- Four of these carry the mechanism deck of a wafer prealigner above its base. They keep the deck in place while a side plate is off.
- Datum: the pillar's axis at the base's top face. The deck's underside lies 88.5 mm above it.
- Base and deck each have an Ø8 H7 seat, 1.5 mm deep. The two seat floors are 91.5 mm apart. Each floor is 1.3 mm thick and has a central clearance hole for M3.
- Weight: the whole machine is 6 kg at most, so the four together carry less than 59 N.
- Side load: a slide drive can push the deck sideways with 80 N, or 20 N for each pillar.
- Room: moving screw heads pass 4.5 mm from the axis.
- Clean air, 15 to 35 °C.
- Quantity: 600 a year.

The pillar has to set both the deck's height and its place. I turn it from ground Ø8 bar in 303 stainless, which needs only passivating in clean air.

The faced ends stand on the seat floors, so the overall length of 91.5 mm sets the height. Each end is turned to Ø7.96 for 3 mm. That gives 0.04 mm of play in the seat, and keeps the full bar diameter out of a bore of the same size.

Side load governs the strength. Taken as a cantilever, 20 N x 88.5 mm on a section modulus of 48.5 mm³ gives under 40 N/mm², far below the steel's yield. That modulus already leaves out the threaded hole. A thicker bar isn't needed, and there is little room for one: Ø8 leaves 0.5 mm to the passing screw heads.

Each end has an M3 thread 8 mm deep, so one screw through each seat floor clamps the end face to it.

The model, in build123d:

```python
"""Pillar. Its faced ends set the deck's height, and their spigots its place. z = 0 is its lower end face, 1.5 mm below the base's top face."""

from build123d import *

UP = (0, 0, 1)
DOWN = (0, 0, -1)
ON_FLOOR = (Align.CENTER, Align.CENTER, Align.MIN)
PITCH = {2: 0.4, 2.5: 0.45, 3: 0.5, 4: 0.7, 5: 0.8}
BROKEN_EDGE = 0.2
SPIGOT_PLAY = 0.04
BASE_T = 6
DECK_Z = 94.5
PILLAR_D, PILLAR_SEAT, PILLAR_TAP = 8, 1.5, 8
PILLAR_L = DECK_Z - BASE_T + 2 * PILLAR_SEAT
WAIST_RAMP = 1


def at(point, way=UP, x=None):
    """A place whose z axis points that way."""
    return Plane(origin=point, x_dir=x, z_dir=way).location


def boss(points, way, d, length, mode=Mode.ADD):
    with Locations(*[at(point, way) for point in points]):
        Cylinder(d / 2, length, align=ON_FLOOR, mode=mode)


def drill(points, way, d, depth):
    boss(points, way, d, depth, Mode.SUBTRACT)


def tap(points, way, d, depth, run_out=3):
    """A blind thread; its core hole goes run_out pitches deeper."""
    drill(points, way, d, depth)
    drill(points, way, d - PITCH[d], depth + run_out * PITCH[d])


def outline(corners, plane=Plane.XY):
    """A closed sketch through corners (u, v) or (u, v, radius)."""
    area = sum(a[0] * b[1] - b[0] * a[1] for a, b in zip(corners, corners[1:] + corners[:1]))
    with BuildSketch(plane) as sketch:
        Polygon(*[corner[:2] for corner in corners[::1 if area > 0 else -1]], align=None)
        for u, v, *radius in corners:
            if radius:
                fillet(sketch.vertices().sort_by_distance((u, v, 0))[0], radius[0])
    return sketch.sketch


def turn(corners, mode=Mode.ADD):
    """Revolves corners (r, z) about z."""
    revolve(outline(corners, Plane.XZ), Axis.Z, mode=mode)


r, spigot = PILLAR_D / 2, (PILLAR_D - SPIGOT_PLAY) / 2
end = [(0, 0), (spigot - BROKEN_EDGE, 0), (spigot, BROKEN_EDGE), (spigot, 2 * PILLAR_SEAT), (r, 2 * PILLAR_SEAT + WAIST_RAMP)]
with BuildPart() as part:
    turn(end + [(across, PILLAR_L - z) for across, z in reversed(end)])
    tap([(0, 0, 0)], UP, 3, PILLAR_TAP)
    tap([(0, 0, PILLAR_L)], DOWN, 3, PILLAR_TAP)

result = part.part
```
